- This piece joins three things at a rover's steered corner: the rocker tube above, the kingpin below, and a fixed ring gear hung underneath.
- Datum: the steering axis; y points along the tube, away from the rover's middle.
- Tube: 35 mm wide, lying on top, running from y = 25 mm towards the rover's middle.
- Kingpin: a 46 mm flange below with a central boss, 12 mm diameter and 4 mm high. Four M5 screws at (±9, ±14) pass down through the tube into it.
- Ring gear: hung on spacers of 14 mm diameter on a 65 mm radius, by M4 screws with nuts on top.
- Below: a turning housing with a 114 mm rim, 2 mm under the plate. Dust must be kept out of it.
- Loads: 50 N m bending from the wheel, 14 N m peak from the gear.
- Four a year.

Everything here bolts to two parallel faces, so a flat disc does the job, with a felt ring under it as a dust seal: 6 mm 6061, laser-cut, drilled and painted.

A 12.2 mm centre hole fits over the kingpin's boss and sets the position. Four 5.5 mm holes let the M5 screws clamp tube, plate and flange together, so the wheel's bending moment passes through the clamped stack.

The gear hangs from five 4.5 mm holes at 60° steps. The sixth place would lie under the tube, where no nut fits. At 14 N m the turning alone puts 14 / (5 × 0.065) = 43 N on each screw. The pinion also pushes the gear sideways, with 14 / 0.077 = 182 N at the 77 mm pitch radius. Together they put about 95 N on the worst screw, which is little for an M4, so five are enough.

The diameter is 148 mm. That supports the full face of the 14 mm spacers, which reach out to 72 mm, and covers the housing's rim by 17 mm all round, which keeps off dust that falls.

Dust that blows in level would still get through under a bare disc, since the 2 mm gap above the rim would be open all round. So a felt ring is glued to the underside before the plate is fitted, 114 mm outside, 100 mm inside and 3 mm thick, which the rim squeezes to 2 mm. At 57 mm from the axis it ends 1 mm short of the gear's spacers, which begin at 58 mm. The felt is a piece of its own, so the model below is of the metal disc alone.

The part in CadQuery (millimetres):

```python
"""Steering plate."""

import math
import cadquery as cq

CLEAR = {3: 3.4, 4: 4.5, 5: 5.5, 6: 6.6, 8: 8.4}  # clearance holes
SLIP = 0.02


def polar(r, angle):
    return (r * math.cos(math.radians(angle)), r * math.sin(math.radians(angle)))


def corners(x, y, about=(0, 0)):
    return [(about[0] + a * x, about[1] + b * y) for a, b in ((1, 1), (-1, 1), (-1, -1), (1, -1))]


PLATE_D = 148
PLATE_T = 6
RING_HOLES = [polar(65, 90 + 60 * k) for k in range(-2, 3)]  # the sixth place lies under the rocker
KINGPIN_OUT = [(16, -54, -44.15), (13.7, -44.15, -41.5), (20 - SLIP, -41.5, -12), (25, -12, -10), (46, -10, 0), (12, 0, 4)]
KINGPIN_HOLES = corners(9, 14)

result = (
    cq.Workplane("XY")
    .circle(PLATE_D / 2)
    .extrude(PLATE_T)  # a felt ring 114 x 100 x 3 is glued under it, against dust
    .faces(">Z")
    .workplane()
    .hole(KINGPIN_OUT[-1][0] + 0.2)
    .pushPoints(KINGPIN_HOLES)
    .hole(CLEAR[5])
    .pushPoints(RING_HOLES)
    .hole(CLEAR[4])
)
```
